- The root of a robot hand's thumb. It swings across the palm and carries the actuator that bends the thumb.
- Must fit either hand.
- Datum: swing axis z, at the middle of the swing actuator's head; x points away from the axis.
- That head is 14 mm round and 10 thick. It turns a 4 mm square pin, 16.8 long, through 90°. The palm's slot leaves z ±9 and a radius of 8.2 mm round the axis.
- Bending actuator: knuckle axis along y, at x 29, z −17. Body 12 × 10 mm, its tail 32 mm from the knuckle and leaning 25° back toward the swing axis. A 6 mm lug on the tail has an M2.5 thread facing outward. It must come out with one screw.
- Its 1.4 mm lead leaves the tail beside the lug, and runs to the palm round the swing actuator's head, at z 0.
- Each actuator peaks at 0.9 Nm.
- Hands get knocked. 100 a year.

A leaning pocket, a fork and a rounded outside in one small piece would take many set-ups to mill, and 100 a year don't pay for a mould. I sinter it from PA12 and paint it.

The fork has two 3.25 mm cheeks, with 0.25 mm of air to the swing actuator on each side and 0.5 mm to the palm's slot. The pin's hole is 4.1 mm square, with room for glue. At 0.9 Nm its edges press with 3 × 900 / (4² × 6.3) = 27 MPa. That is a lot for nylon, so the pin is glued and not left loose.

The pocket follows the actuator with 0.2 mm of play. Its screw goes in from outside, sunk, with 1.5 mm of nylon under the head. A 5 mm hole leads from the fork to the pocket for the lead. But it opens on the actuator's flank, 10 mm short of the tail, and 0.2 mm of play doesn't let a 1.4 mm lead past. So a groove 2 mm wide and 1.5 mm deep runs from this hole up the pocket's wall toward the swing axis, and on, 2 mm deep, across the tail as far as the lug. With the play, the lead has 1.7 mm beside the actuator and 2.2 mm past its tail. Near the tail that wall is itself only about 2 mm thick, and a square groove 2 mm deep would go right through. This one is rounded at the corner, and leaves about 0.7 mm of nylon over the lead.

The shape is symmetric about the plane y = 0, so it fits both hands.

The part in build123d (millimetres):

```python
"""Thumb base. Swings on a square pin about z, and holds the actuator that bends the thumb."""

import math
from functools import cache
from itertools import accumulate
from build123d import *

LEFT = 1
CLEAR = {2.5: 2.9, 3: 3.4, 4: 4.5, 5: 5.5, 6: 6.6, 8: 9}
COUNTERBORE = {2.5: 5.2, 3: 6.2, 4: 8, 5: 9.5, 6: 11}
MOTOR_TAIL, MOTOR_LUG, LUG_WALL = 32, (1, 6.2, 6), 1.5  # a finger actuator's length; its tail lug from and to, and its length; nylon under its screw
THUMB_JOINT = (29, -17)
THUMB_LEAN = 25
OUT = (1, 0, 0)
CUT, FAR = Mode.SUBTRACT, 600


def polar(radius, degrees, centre=(0, 0)):
    return centre[0] + radius * math.cos(math.radians(degrees)), centre[1] + radius * math.sin(math.radians(degrees))


def outline(*corners):
    """A face through corners (u, v), or (u, v, radius) where the corner is rounded."""
    spots, ends, edges = [Vector(c[:2]) for c in corners], [], []
    for k, corner in enumerate(corners):
        here = spots[k]
        a, b = (spots[k - 1] - here).normalized(), (spots[(k + 1) % len(spots)] - here).normalized()
        radius, half = corner[2] if len(corner) > 2 else 0, math.radians(a.get_angle(b)) / 2
        leg = radius / math.tan(half)
        ends.append((here + a * leg, here + (a + b).normalized() * (radius / math.sin(half) - radius) if radius else None, here + b * leg))
    for (start, middle, end), following in zip(ends, ends[1:] + ends[:1]):
        if middle is not None:
            edges.append(Edge.make_three_point_arc(start, middle, end))
        if (following[0] - end).length > 1e-6:
            edges.append(Edge.make_line(end, following[0]))
    return Face(Wire(edges))


def belt(*wheels):
    """A face drawn tight round circles (u, v, radius), listed anticlockwise; a negative radius is a hollow."""
    runs, edges = [], []
    for (u, v, r), (p, q, s) in zip(wheels, wheels[1:] + wheels[:1]):
        angle = math.degrees(math.atan2(q - v, p - u) - math.acos((r - s) / math.hypot(p - u, q - v)))
        runs.append((angle, polar(r, angle, (u, v)), polar(s, angle, (p, q))))
    for (u, v, r), before, after in zip(wheels, runs[-1:] + runs[:-1], runs):
        turn = (after[0] - before[0]) % 360 - (360 if r < 0 else 0)
        if r:
            edges.append(Edge.make_three_point_arc(before[2], polar(r, before[0] + turn / 2, (u, v)), after[1]))
        edges.append(Edge.make_line(after[1], after[2]))
    return Face(Wire(edges))


def oblong(u0, u1, v0, v1, radius=0):
    return outline((u0, v0, radius), (u1, v0, radius), (u1, v1, radius), (u0, v1, radius))


VIEWS = {"x": (Plane.YZ, Vector(1, 0, 0)), "y": (Plane.XZ, Vector(0, 1, 0)), "z": (Plane.XY, Vector(0, 0, 1))}


def prism(axis, sketch, start=-FAR, end=FAR):
    """The sketch drawn out along x (it holds y and z), y (x and z) or z (x and y)."""
    plane, way = VIEWS[axis]
    return Solid.extrude(Pos(way * start) * (plane * sketch), way * (end - start))


def slab(axis, start, end, *sketches, mode=Mode.ADD):
    """Extrudes sketches from start to end along an axis of the piece."""
    plane, way = VIEWS[axis]
    extrude([Pos(way * start) * (plane * sketch) for sketch in sketches], amount=end - start, dir=way, mode=mode)


def peg(place, diameter, start, end):
    """A cylinder along the z axis of a place."""
    return Solid.make_cylinder(diameter / 2, end - start, Plane(place * Pos(0, 0, start)))


def facing(point, normal, across=None, side=LEFT):
    """The place at a point whose z axis is the normal; mirrored for the right side."""
    flip = lambda v: (side * v[0], v[1], v[2])
    across = across or ((0, 0, 1) if abs(normal[2]) < 0.9 else (1, 0, 0))
    return Plane(flip(point), x_dir=flip(across), z_dir=flip(normal)).location


def cut(*tools):
    add([solid for tool in tools for solid in (tool if isinstance(tool, list) else [tool])], mode=CUT)


def counterbored(place, size, under, over):
    """A clearance hole for a screw whose head bears on the place."""
    return [peg(place, CLEAR[size], -under, 0), peg(place, COUNTERBORE[size], 0, over)]


def section(z, x0, x1, y0, y1, front, back):
    """One row of a skin: four corner curves, as full as a superellipse of that power."""
    x, y, edges = (x0 + x1) / 2, (y0 + y1) / 2, []
    for across, deep, power in ((x1 - x, y1 - y, back), (x0 - x, y1 - y, back), (x0 - x, y0 - y, front), (x1 - x, y0 - y, front)):
        full = (2 ** (-1 / power) - 0.707) / 0.23
        handle, corner = 0.39 + 0.61 * full, 0.79 + 0.21 * full
        poles = [(x + across * u, y + deep * v, z) for u, v in ((1, 0), (1, handle), (corner, corner), (handle, 1), (0, 1))]
        edges.append(Edge.make_bezier(*poles[:: 1 if across * deep > 0 else -1]))
    return Wire(edges)


def even(rows, count=20):
    """Rows at even steps, each with its slopes, on curves that pass through the given ones and never overshoot them."""
    rows = [(*r[:5], *(r[5] if isinstance(r[5], tuple) else (r[5], r[5]))) for r in rows]
    steps = [math.hypot(b[0] - a[0], max(abs(v - u) for u, v in zip(a[1:5], b[1:5]))) for a, b in zip(rows, rows[1:])]
    rates = [[(v - u) / h for u, v in zip(a, b)] for a, b, h in zip(rows, rows[1:], steps)]
    slopes = [rates[0], *([2 * p * q / (p + q) if p * q > 0 else 0 for p, q in zip(a, b)] for a, b in zip(rates, rates[1:])), rates[-1]]
    starts = [0, *accumulate(steps)]

    def row(s):
        k = max(i for i in range(len(steps)) if starts[i] <= s or not i)
        t, h = (s - starts[k]) / steps[k], steps[k]
        return [(1 + 2 * t) * (1 - t) ** 2 * a + t * (1 - t) ** 2 * h * p + t * t * (3 - 2 * t) * b + t * t * (t - 1) * h * q
                for a, b, p, q in zip(rows[k], rows[k + 1], slopes[k], slopes[k + 1])]

    laid = [row(starts[-1] * i / (count - 1)) for i in range(count)]
    return [(r, [b - a for a, b in zip(laid[max(k - 1, 0)], laid[min(k + 1, count - 1)])]) for k, r in enumerate(laid)]


@cache
def skin(rows, depth=0):
    """The smooth solid through a skin's rows, or the one that lies so deep under it. Under a domed end it stops short; it runs past an open one."""
    sections, laid = [], even(rows)
    for k, (row, rate) in enumerate(laid):
        leans = [math.atan2(way * rate[i], rate[0]) for i, way in ((1, -1), (2, 1), (3, -1), (4, 1))]
        weights = [math.tan(lean) ** 2 + 1e-6 for lean in leans]
        rise = depth * sum(w * math.sin(lean) for w, lean in zip(weights, leans)) / sum(weights)
        sides = [row[i] - way * (depth - rise * math.sin(lean)) / math.cos(lean) for (i, way), lean in zip(((1, -1), (2, 1), (3, -1), (4, 1)), leans)]
        if depth and k in (0, len(laid) - 1) and abs(rise) < 0.8 * abs(depth):
            rise = 0.5 if k else -0.5
        sections.append(section(row[0] + rise, *sides, *row[5:]))
    return Solid.make_loft(sections)


TONGUE = 5
CHEEK_R = 7.5
SQUARE_PIN = 4
PIN_GLUE = 0.1


def square_hole(play=0):
    half = (SQUARE_PIN + play) / 2
    return oblong(-half, half, -half, half)


def lug_screw(wall=LUG_WALL):
    """The one screw that holds a finger actuator, in the actuator's frame."""
    return facing((MOTOR_LUG[1] + wall, 0, MOTOR_TAIL + MOTOR_LUG[2] / 2), OUT)


def motor_room(place):
    start, end, length = MOTOR_LUG
    return [place * prism("y", oblong(-6.2, 6.2, -8, MOTOR_TAIL + 0.2), -TONGUE - 0.2, TONGUE + 0.2),
            place * prism("y", oblong(start - 0.2, end, MOTOR_TAIL, MOTOR_TAIL + length + 0.2), -3.2, 3.2), *counterbored(place * lug_screw(), 2.5, LUG_WALL, 20)]


THUMB_SKIN = ((8.2, -8, 8, -8.6, 8.6, 3.2), (16, -9, 9.5, -10, 10, 3), (26, -9, 9.5, -10, 10, 3), (33, -8.2, 9.5, -8.8, 8.8, 2.9), (38, -3.5, 8.6, -6.6, 6.6, 2.9),
              (40.5, 0.5, 6, -3.5, 3.5, 2.3), (41, 2.2, 4.2, -1.2, 1.2, 2))
THUMB_KNUCKLE = Pos(THUMB_JOINT[0], 0, THUMB_JOINT[1]) * Rot(0, -THUMB_LEAN, 0)  # in the thumb base's frame, whose x points away from the swing axis

with BuildPart() as base:
    slab("z", -8.5, 8.5, belt((0, 0, CHEEK_R), (18, -7, 0), (18, 7, 0)))
    slab("z", -TONGUE - 0.25, TONGUE + 0.25, oblong(-12, 10.5, -12, 12), mode=CUT)
    add(THUMB_KNUCKLE * skin(THUMB_SKIN))
    slab("z", -9, 9, square_hole(PIN_GLUE), mode=CUT)
    groove = oblong(-7.7, 4, 21, MOTOR_TAIL + 2.2, 2.5)  # for the lead: from its hole along the actuator's flank, and across the tail to the lug
    cut(motor_room(THUMB_KNUCKLE), THUMB_KNUCKLE * prism("y", groove, -1, 1), peg(facing((0, 0, 0), OUT), 5, 0, 18))

result = base.part
```
